Two timing belts run along the outside of the robot's forearm, from two motors to the wrist. Fingers must stay out, lint too, and the arm will be knocked against cartons. The plant's fitters open this cover to change a wrist motor.

It closes on a flat machined face. Measure back from the wrist's axis, and up or down from the arm's centre line. M4 threads: at 63 mm (±45), 183 (±50), 273 (±54), 504 (±50) and one at 406 (–9). At the wrist the pulleys are 41 mm across up to 15.5 mm above the face, then 32 mm across up to 26 mm. The motors' pulleys, 32 mm across, stand at 390.6 mm, ±39, with shafts and pulley up to 26 mm. The belts run straight between them. The arm's end is round there, 52 mm in radius. About 32 to 82 mm behind the wrist's axis a hump lifts the arm's upper edge to 58 mm. Each motor hangs on a plate that lies on the face, centred on its shaft, 88 mm along the arm and 44 mm high, with screw heads up to 7 mm above the face. We need 800 covers a year.

A shell 567 mm long that takes knocks could be drawn, moulded or cast. At 800 a year the first two need tools that cost too much for one cover, so I sand cast it in A356 with 4 mm walls and machine only the joint face and the screw holes.

The main hood is 32 mm high. Inside that leaves 28 mm, 2 mm more than the tallest pulley. Its sides rise nearly straight and then lean in to a narrower crown, which draws from the sand easily and sheds lint. Over the wrist a disc about 105 mm across rises to 38 mm in its middle and follows the arm's round end.

Nine M4 screws hold it. Each stands in a boss that reaches down to the joint, with its head seated 18 mm above the face and sunk into the hood, so little sticks out to catch a carton. A fitter undoes them all from one side. Two shallow grooves cross the hood.

CAD program (CadQuery, mm):

```python
"""Belt cover. x runs along the arm, with the wrist's axis at x = 723; the joint face is at y = 80 and the cover rises toward +y; z is up from the arm's centre line."""

import math
import cadquery as cq

CLEAR = {3: 3.4, 4: 4.5, 5: 5.5, 6: 6.6, 8: 9, 10: 11, 16: 18}


def polar(r, angle, centre=(0, 0)):
    return centre[0] + r * math.cos(math.radians(angle)), centre[1] + r * math.sin(math.radians(angle))


def oblong(u, v, r):
    return [(u[1] - r, v[0] + r, r), (u[1] - r, v[1] - r, r), (u[0] + r, v[1] - r, r), (u[0] + r, v[0] + r, r)]


def grown(outline, by):
    return [(u, v, r + by) for u, v, r in outline]


FOREARM = 723
BELT_FACE = 80
WRIST_D = 104
BELT_PITCH = 5
BELT_LENGTH = 890
SMALL_TEETH = 18
LARGE_TEETH = 24
BELT_CENTRES = (BELT_LENGTH - BELT_PITCH * (SMALL_TEETH + LARGE_TEETH) / 2) / 2
WRIST_MOTOR_Z = 39
WRIST_MOTOR_X = FOREARM - math.sqrt(BELT_CENTRES ** 2 - WRIST_MOTOR_Z ** 2)
BROW, BROW_Y, BROW_SCOOP = [(648, 40, 7), (700, 40, 7), (680, 51, 7), (648, 51, 7)], (68, 99), (76, (692, 120))  # a hump behind the wrist, scooped out on the cover's side
BELT_COVER_TAPS = [(u, way * v) for u, v in ((219, 50), (450, 54), (540, 50), (660, 45)) for way in (-1, 1)] + [(317, -9)]
COVER_RIM = [(FOREARM, 0, 51), (378, 43, 24), (232, 46, 24), (232, -46, 24), (378, -43, 24)]
COVER_CROWN = [(FOREARM, 0, 34), (378, 40, 17), (252, 42, 17), (252, -29, 17), (378, -27, 17)]
COVER_CREASE, COVER_TOP, COVER_WALL = 97, 112, 4
WRIST_DISC = [(0, BELT_FACE - 2), (WRIST_D + 1, BELT_FACE - 2), (WRIST_D - 1, 114, 4), (74, 114), (70, 111.5), (44, 111.5), (40, 118, 2), (0, 118)]
WRIST_DISC_ROOM = [(0, BELT_FACE - 6), (97, BELT_FACE - 6), (95, 110, 3), (79, 110), (73, 107.5), (40, 107.5), (33, 114), (0, 114)]
COVER_SEAMS, COVER_SEAM_W, COVER_PAD = (370, 615), 2.5, oblong((556, 603), (42, 54), 3)
BLISTER = [(285, 0, 15), (345, 0, 15)]


def tangents(outline):
    """For each circle of an outline: where the line arrives, the middle of the arc, and where the next line leaves."""
    normals = []
    for (u0, v0, r0), (u1, v1, r1) in zip(outline, outline[1:] + outline[:1]):
        normals.append(math.degrees(math.atan2(v1 - v0, u1 - u0) - math.acos((r0 - r1) / math.hypot(u1 - u0, v1 - v0))))
    arcs = []
    for (u, v, r), a, b in zip(outline, normals[-1:] + normals, normals):
        sweep = (b - a) % 360 if r > 0 else -((a - b) % 360)
        arcs.append([polar(r, a + sweep * f, (u, v)) for f in (0, 0.5, 1)])
    return arcs


def wire_of(outline, y):
    arcs = tangents(outline)
    path = cq.Workplane("XZ", origin=(0, y, 0)).moveTo(*arcs[0][0])
    for arc, following in zip(arcs, arcs[1:] + arcs[:1]):
        path = path.threePointArc(arc[1], arc[2]).lineTo(*following[0])
    return path.wire().val()


def lofted(sections, edge=0):
    """A ruled loft through (outline, y) sections, with its top edges rounded."""
    body = cq.Workplane(obj=cq.Solid.makeLoft([wire_of(outline, y) for outline, y in sections], True))
    return body.faces(">Y").edges().fillet(edge) if edge else body


def chamfered(profile):
    """A profile's corners, with each chamfer as two."""
    corners = []
    for before, here, after in zip(profile[-1:] + profile, profile, profile[1:] + profile[:1]):
        if len(here) == 2:
            corners.append(here)
            continue
        for other in (before, after):
            share = here[2] / math.hypot((other[0] - here[0]) / 2, other[1] - here[1])
            corners.append((here[0] + (other[0] - here[0]) * share, here[1] + (other[1] - here[1]) * share))
    return corners


def turned(profile):
    """A profile of (diameter, y) revolved about the wrist's axis."""
    corners = [(d / 2, y) for d, y in chamfered(profile)]
    return cq.Workplane("XY", origin=(FOREARM, 0, 0)).polyline(corners).close().revolve(360, (0, 0, 0), (0, 1, 0))


def drafted(outline, parting, level, draft, edge=0):
    """A cast lump that is widest at the parting."""
    narrow = grown(outline, -abs(level - parting) * math.tan(math.radians(draft)))
    return lofted([(outline, parting), (narrow, level)], edge)


def belt_hood(wall=0):
    """The belt cover's chamfered hood, or with a wall the room under it."""
    levels = [(COVER_RIM, 0, BELT_FACE - 2 - wall), (COVER_RIM, 1, COVER_CREASE - wall / 2), (COVER_CROWN, -wall / 2, COVER_TOP - wall)]
    return lofted([(grown(outline, -wall - less), y) for outline, less, y in levels], 8 - wall)


def belt_cover_room():
    room = (
        belt_hood(COVER_WALL)
        .union(turned(WRIST_DISC_ROOM))
        .union(drafted(grown(BLISTER, -3), COVER_TOP - COVER_WALL - 1, COVER_TOP + 3 - COVER_WALL, 15, edge=1))
    )
    for u, v in BELT_COVER_TAPS:
        toward = (u, v * 1.4) if u > WRIST_MOTOR_X else (u, v + 1) if u > BLISTER[0][0] else (u - 20, v * 1.2)
        room = room.cut(drafted([(u, v, 7), (*toward, 7)], COVER_TOP, BELT_FACE - 8, 2))
    return room


def belt_cover_outside():
    skin = belt_hood(-1).cut(belt_hood(0.8))
    seams = (
        cq.Workplane("XY", origin=(0, COVER_TOP, 0))
        .pushPoints([(x, 0) for x in COVER_SEAMS])
        .box(COVER_SEAM_W, 2 * COVER_TOP, 2 * WRIST_D)
    )
    pad = belt_hood(-2).intersect(drafted(COVER_PAD, COVER_CREASE - 2, COVER_TOP + 2, 3))
    scoop = cq.Workplane("XY", origin=(*BROW_SCOOP[1], 0)).circle(BROW_SCOOP[0] / 2).extrude(WRIST_D)
    brow = drafted(BROW, BELT_FACE - 2, BROW_Y[1], 2, edge=2).cut(scoop)
    recess = cq.Workplane("XZ", origin=(FOREARM, COVER_TOP - 2, 0)).circle(80 / 2).extrude(-3)
    return (
        belt_hood()
        .cut(skin.intersect(seams))
        .union(pad)
        .union(brow)
        .cut(recess)
        .union(turned(WRIST_DISC))
        .union(drafted(BLISTER, COVER_TOP - 1, COVER_TOP + 3, 15, edge=2))
    )


# joint face
joint_face = cq.Workplane("XZ", origin=(490, BELT_FACE, 0)).rect(630, 180).extrude(2.5)

# cover screws
screws = (
    cq.Workplane("XZ", origin=(0, BELT_FACE + 18, 0))
    .pushPoints(BELT_COVER_TAPS)
    .circle(CLEAR[4] / 2)
    .extrude(19)
    .pushPoints(BELT_COVER_TAPS)
    .circle(8 / 2)
    .extrude(-(COVER_TOP + 3 - BELT_FACE - 18))
)

result = belt_cover_outside().cut(belt_cover_room()).cut(joint_face).cut(screws)
```
